Four motor leads of a steered wheel need somewhere to coil and uncoil as it turns by ±95°. The tray for them sits on the sprung plate above the wheel. The datum is the plate's underside, on the steering axis.

- The plate is 330 mm wide and 15.9 mm thick. Each side edge has two M5 threads at mid thickness, 100 mm before and behind the axis.
- The leads, 7 to 14 mm thick, rise through a 120 mm bore on the axis, where a rubber disc holds them 20 to 23 mm from its centre. With the wheel straight, they then lie in a flat spiral of 1.5 turns between radii of 105 and 130 mm, stacked up to 39 mm high.
- Screw heads on the plate reach 26 mm up. A sensor's nut begins 147 mm from the axis, toward the front.
- The vehicle's roof is 117 mm up at full spring travel.
- Constant slow rubbing; 120 a year.

The leads need a smooth floor above the screw heads, so I bridge the plate with a U of 1.9 mm DC01. Two bends form the legs, which fit over the plate's side edges and take the four M5 screws. Their 6.5 mm holes allow for bending tolerance.

The floor's upper face is 50 mm up. That clears the screw heads by 22 mm underneath, and with 39 mm of leads on top it still leaves 28 mm to the roof.

Front to back the tray is 290 mm long. It carries the spiral's 130 mm radius plus half of the thickest lead, 137 mm in all, and ends 2 mm before the sensor's nut. That is with the wheel straight. At 95° the spiral can unwind from 1.5 to 1.24 turns, which widens its mean radius from 118 to as much as 143 mm. With half a lead that is 150 mm, and the leads would slip off plain ends at 145 mm. So each end has a rim, 40 mm high and 240 mm long, bent up within the 290 mm between two small notches. It stands 1 mm higher than the leads and, with 2 mm of edging on top, leaves 25 mm to the roof. The spiral then widens sideways, where the floor reaches 165 mm from the axis.

The central hole is 130 mm, 5 mm wider all round than the bore below. The leads rise clear of both, but must cross the hole's edge on their way out to the spiral. Powder coating gives them a smoother surface to slide on, but it is thin on that edge, which is cut square and would chafe them through. So the hole gets a smooth plastic edging for 2 mm sheet, 410 mm long, glued on after coating. The widened leads also lean on the rims, whose cut edges get the same edging, 300 mm each. The rims' upper corners are rounded to 20 mm, so that it runs round them in one piece.

The model, in CadQuery:

```python
"""Loop tray. Straddles the carrier, which is the sprung plate above the wheel; the motor leads come up through its hole and lie on it in a spiral, between two rims. Z = 0 is the carrier's underside."""

import cadquery as cq

T_COVER = 1.9
T_PLATE = 15.88
WIDE = {5: 6.5, 6: 7.5}  # holes for M5 and M6 screws, with room for bending tolerance
LOOP_H = 50  # of the loop tray over the carrier's underside
LOOP_HALF = 145
LOOP_HOLE = 130  # plastic edging is glued on its edge and on the rims' cut edges
LOOP_RIM = (240, 40, 20)  # length, height over the floor, corner radius
LOOP_NOTCH = (3, 5)  # width, depth; frees the rim's bend at both ends
LOOP_SCREW_Y = 100
CARRIER = (330, 490)


def block(length, width, z0, z1):
    """A block centred on the Z axis, from z0 to z1."""
    return cq.Workplane("XY", origin=(0, 0, z0)).box(length, width, z1 - z0, centered=(True, True, False))


x = CARRIER[0] / 2 + T_COVER
y, low, top = LOOP_HALF, LOOP_H - T_COVER, LOOP_H + LOOP_RIM[1]

piece = (
    block(2 * x, 2 * y, 0, LOOP_H)
    .edges("|Y and >Z")
    .fillet(2 * T_COVER)
    .cut(block(CARRIER[0], 2 * y, 0, low).edges("|Y and >Z").fillet(T_COVER))
)

# The floor's ends make way for the rims, which are bent up from it
notches = (
    cq.Workplane("XY", origin=(0, 0, LOOP_H))
    .pushPoints([(0, -y), (0, y)])
    .box(LOOP_RIM[0] + 2 * LOOP_NOTCH[0], 2 * LOOP_NOTCH[1], 4 * T_COVER)
)
rims = (
    block(LOOP_RIM[0], 2 * y, low, top)
    .edges("|X and <Z")
    .fillet(2 * T_COVER)
    .cut(block(LOOP_RIM[0], 2 * (y - T_COVER), LOOP_H, top).edges("|X and <Z").fillet(T_COVER))
    .edges("|Y and >Z")
    .fillet(LOOP_RIM[2])
)
piece = piece.cut(notches).union(rims)

hole = cq.Workplane("XY").circle(LOOP_HOLE / 2).extrude(LOOP_H)
screws = (
    cq.Workplane("YZ")
    .pushPoints([(-LOOP_SCREW_Y, T_PLATE / 2), (LOOP_SCREW_Y, T_PLATE / 2)])
    .circle(WIDE[5] / 2)
    .extrude(x, both=True)
)

result = piece.cut(hole).cut(screws)
```
